This block joins two bellows back to back in an air-driven acid pump. Datum: its centre, z along the pump, y up; mm. Both sides alike, except for the bearings.

- Bellows flange Ø151.7, bore 116, z 20.9 to 28.9, O-ring 132×3 behind it
- Steel ring Ø207.4 on the flange, pressed by a case spigot Ø207.7; case shoulder Ø230 at z 41.4, O-ring 216×3
- Valve cases M36×1.5, lips landing at z 18, O-rings 33.5×2: suction at y −24, its poppet seating here on Ø20; discharge at y 35, its Ø25 spring standing at z 16
- Four rods Ø12, held by steel plates on a 184 circle at 45°; bearings Ø21.9, z −21.25 to 28.75
- Fittings M36×1.5, tips 26 deep, bore 22: outlet up, inlet sideways at y −17
- 0.5 MPa, 33 kN clamp, 10 to 60 °C, HF, peroxide; no wetted metal
- 600 a year

Hydrofluoric acid, peroxide and the ban on metal point to PTFE. It can't be injection moulded, so a sintered billet is turned to 230 × 82 mm, then milled and tapped.

The groove for the steel ring ends at z 28.75, so the flange stands 0.15 mm proud and is squeezed until the ring lands. The ring then spreads 33 kN over some 14,000 mm², about 2.4 MPa.

Straight 22 mm passages from two flat spot faces meet the suction and discharge bores. The port threads end at least 85 mm from the axis. Further in they would run beside the flange's O-ring groove, with 0.6 mm of wall left.

Up to 60 °C the body carries each bearing 0.4 mm further out than steel plates carry its rod. The bearings therefore sit in radial slots with 0.7 mm of travel either way, all cut from one side.

The part in FreeCAD (millimetres):

```python
"""Centre body."""

import FreeCAD as App
import Part
from FreeCAD import Vector
import math

BODY_D = 230
BODY_HALF = 41
SPIGOT_D = 208
SPIGOT_L = 7
PLAY, EDGE, LEAD_IN = 0.3, 0.5, 1  # play of seats, and their chamfers
JOINT_GAP = 0.4  # each intermediate case stays clear of the body's face, so the tie rods press on the base ring
CASE_RING = (216, 3)
FLANGE_RING = (132, 3)
GROOVE = {3: (4, 2.3), 2: (2.7, 1.5), 1.5: (2, 1.15)}
BELLOWS_BORE = 116
RIM_D = 152
BASE_RIM_T = 8
NIP = 0.15  # each bellows flange stands this far proud of its seat; the tie rods squeeze it until the steel ring lands
BASE_RING_T = 5.5
ROD_CIRCLE = 184
RODS = 4
ROD_ANGLE = 45
ROD_HOLE = 13.5
BEARING_D = 22
BEARING_L = 50
BEARING_SHIFT = 0.7
BEARING_END_PLAY = 0.15
SUCTION_Y = -24
DISCHARGE_Y = 35
VALVE_FLOOR = 18
SEAT_D = 20
SEAT_CHAMFER = 1
CASE_GLAND_D = 37
CASE_THREAD = 36
CASE_PITCH = 1.5
CASE_TAP_L = 20
CASE_RELIEF = (33.8, 3)
POCKET_D = 25.6
SPRING_D = 25
SPRING_WIRE = 3
SPRING_SEAT_L = 2
SPRING_BORE = SPRING_D - 2 * SPRING_WIRE
TUBE_BORE = 22
SPOT_D, OUTLET_SPOT, INLET_SPOT, INLET_DROP = 62, 110, 107, 17
PORT_THREAD, PORT_PITCH, PORT_TAP_L, PORT_L = CASE_THREAD, CASE_PITCH, 22, 26  # ISO 261 M36 x 1.5
OUTLET_L, INLET_L = OUTLET_SPOT - DISCHARGE_Y + 8, INLET_SPOT + 8  # passages
MID_X = BODY_HALF + JOINT_GAP
BASE_RING_X = MID_X - SPIGOT_L - BASE_RING_T
STEP_X = BASE_RING_X - NIP
GROOVE_X = BASE_RING_X - BASE_RIM_T
BEARING_X = STEP_X - BEARING_L
SLOT_X = BEARING_X - BEARING_END_PLAY
OUTLET = App.Placement(Vector(0, OUTLET_SPOT, 0), App.Rotation(Vector(0, 0, 1), Vector(0, 1, 0)))
INLET = App.Placement(Vector(-INLET_SPOT, -INLET_DROP, 0), App.Rotation(Vector(0, 0, 1), Vector(-1, 0, 0)))


def turned(*points):
    """Revolves an outline of (diameter, z) points."""
    outline = [Vector(d / 2, 0, z) for d, z in points]
    section = Part.Face(Part.makePolygon(outline + outline[:1]))
    return section.revolve(Vector(0, 0, 0), Vector(0, 0, 1), 360)


def ring(bore, d, z0, z1):
    return turned((bore, z0), (d, z0), (d, z1), (bore, z1))


def face_groove(o_ring, gap=0):
    """Bore, outside and depth of an O-ring's groove, in a face that stands gap off its mate."""
    width, depth = GROOVE[o_ring[1]]
    return sum(o_ring) - width, sum(o_ring) + width, depth - gap


def valve_bore(y, *seat):
    """Bore for a valve's case, above the outline of its seat."""
    return turned(
        (0, 0),
        *seat,
        (CASE_THREAD - CASE_PITCH, VALVE_FLOOR),
        (CASE_THREAD - CASE_PITCH, BODY_HALF - CASE_TAP_L),
        (CASE_THREAD, BODY_HALF - CASE_TAP_L),
        (CASE_THREAD, BODY_HALF - CASE_RELIEF[1]),
        (CASE_GLAND_D, BODY_HALF - CASE_RELIEF[1]),
        (CASE_GLAND_D, BODY_HALF - EDGE),
        (CASE_GLAND_D + 2 * EDGE, BODY_HALF),
        (0, BODY_HALF),
    ).translated(Vector(0, y, 0))


def bearing_slot():
    """Slot for a rod's bearing, on the x axis and long in the radial direction."""
    r = BEARING_D / 2
    x0, x1 = ROD_CIRCLE / 2 - BEARING_SHIFT, ROD_CIRCLE / 2 + BEARING_SHIFT
    a, b = Vector(x0, -r, SLOT_X), Vector(x1, -r, SLOT_X)
    c, d = Vector(x1, r, SLOT_X), Vector(x0, r, SLOT_X)
    outline = Part.Wire([
        Part.LineSegment(a, b).toShape(),
        Part.Arc(b, Vector(x1 + r, 0, SLOT_X), c).toShape(),
        Part.LineSegment(c, d).toShape(),
        Part.Arc(d, Vector(x0 - r, 0, SLOT_X), a).toShape(),
    ])
    return Part.Face(outline).extrude(Vector(0, 0, STEP_X - SLOT_X))


body = Part.makeCylinder(BODY_D / 2, BODY_HALF)
# stepped groove for the bellows flange and the base ring; the flange's O-ring backs up the pressed land inside it
body = body.cut(turned(
    (BELLOWS_BORE - PLAY, GROOVE_X),
    (RIM_D, GROOVE_X),
    (RIM_D, STEP_X),
    (SPIGOT_D, STEP_X),
    (SPIGOT_D, BODY_HALF),
    (BELLOWS_BORE - PLAY - 2 * LEAD_IN, BODY_HALF),
    (BELLOWS_BORE - PLAY, BODY_HALF - LEAD_IN),
))
for (bore, outside, depth), z in ((face_groove(CASE_RING, JOINT_GAP - NIP), BODY_HALF), (face_groove(FLANGE_RING), GROOVE_X)):
    body = body.cut(ring(bore, outside, z - depth, z))
# valve bores: the suction poppet's seat below, the discharge spring's seat above
body = body.cut(valve_bore(
    SUCTION_Y,
    (SEAT_D, 0),
    (SEAT_D, VALVE_FLOOR - SEAT_CHAMFER),
    (SEAT_D + 2 * SEAT_CHAMFER, VALVE_FLOOR),
))
body = body.cut(valve_bore(
    DISCHARGE_Y,
    (SPRING_BORE, 0),
    (SPRING_BORE, VALVE_FLOOR - SPRING_SEAT_L),
    (POCKET_D, VALVE_FLOOR - SPRING_SEAT_L),
    (POCKET_D, VALVE_FLOOR),
))
body = body.fuse(body.mirror(Vector(0, 0, 0), Vector(0, 0, 1))).removeSplitter()

for i in range(RODS):
    angle = ROD_ANGLE + i * 360 / RODS
    body = body.cut(bearing_slot().rotated(Vector(0, 0, 0), Vector(0, 0, 1), angle))
    x = ROD_CIRCLE / 2 * math.cos(math.radians(angle))
    y = ROD_CIRCLE / 2 * math.sin(math.radians(angle))
    body = body.cut(Part.makeCylinder(ROD_HOLE / 2, 2 * BODY_HALF, Vector(x, y, -BODY_HALF)))

for port, reach in ((OUTLET, OUTLET_L), (INLET, INLET_L)):
    passage = turned(
        (0, BODY_D / 2),
        (SPOT_D, BODY_D / 2),
        (SPOT_D, 0),
        (PORT_THREAD, 0),
        (PORT_THREAD, -PORT_TAP_L),
        (PORT_THREAD - PORT_PITCH, -PORT_TAP_L),
        (PORT_THREAD - PORT_PITCH, -PORT_L),
        (TUBE_BORE, -PORT_L),
        (TUBE_BORE, -reach),
        (0, -reach),
    )
    body = body.cut(passage.transformed(port.toMatrix()))

result = body.removeSplitter()
Part.show(result)
```
